On top of a mobile robot's pedestal, a deck carries a 1200 x 1000 mm pallet of 1500 kg through a 3 mm layer of rubber. The pedestal ends in a steel flange, 380 mm across and 8 mm thick, with six 13.5 mm holes on a 330 mm circle. The load's centre may lie 100 mm off the axis and 650 mm above the deck, and the robot brakes at 1.2 m/s². The deck passes through stands with an opening 1000 mm wide, and nothing may stand up under the pallet. Keep it light: the whole robot hangs on a small service hoist. It works indoors, and 300 are made each year.

Braking shifts the load's line of action by 1.2 / 9.81 x 650 = 80 mm, so with the 100 mm offset it can reach 180 mm from the axis. A 730 mm disc keeps that well inside its rim and still leaves 135 mm to each side of the stand. If the pallet bears only outside the flange, 14.7 kN spread over that ring bends the plate with about 1.2 kN m per metre at the flange's edge. At 12 mm thickness that is 50 MPa, and twice as much if one half takes it all; 6061-T6 yields near 240. It weighs 14 kg, against 39 in steel. The disc is laser cut. Six holes on the 330 mm circle are countersunk for M12, so the heads lie flush with the surface. Both edges of the rim are broken by 0.3 mm, as people will touch them.

CAD program (build123d, mm):

```python
"""Deck."""

import math
from build123d import *

def sin(degrees):
    return math.sin(math.radians(degrees))


def cos(degrees):
    return math.cos(math.radians(degrees))


def circle_of(diameter, count, start=0):
    return [(diameter / 2 * cos(start + 360 * k / count), diameter / 2 * sin(start + 360 * k / count)) for k in range(count)]


STANDING = (Align.CENTER, Align.CENTER, Align.MIN)
CLEAR = {3: 3.4, 4: 4.5, 5: 5.5, 6: 6.6, 8: 9, 10: 11, 12: 13.5, 16: 17.5}  # ISO 273, medium
SUNK_HEAD = 2.24  # ISO 10642: head over thread
EDGE_BREAK = 0.3  # the cut edges of plates that a hand meets are broken by so much
PLATE_D = 730
PEDESTAL_BOLTS = circle_of(330, 6, 30)
DECK_T = 12

with BuildPart() as deck:
    Cylinder(PLATE_D / 2, DECK_T, align=STANDING)
    chamfer(deck.edges().filter_by(GeomType.CIRCLE), EDGE_BREAK)
    with Locations(*[(x, y, DECK_T) for x, y in PEDESTAL_BOLTS]):
        CounterSinkHole(CLEAR[12] / 2, 12 * SUNK_HEAD / 2, counter_sink_angle=90)

result = deck.part
```
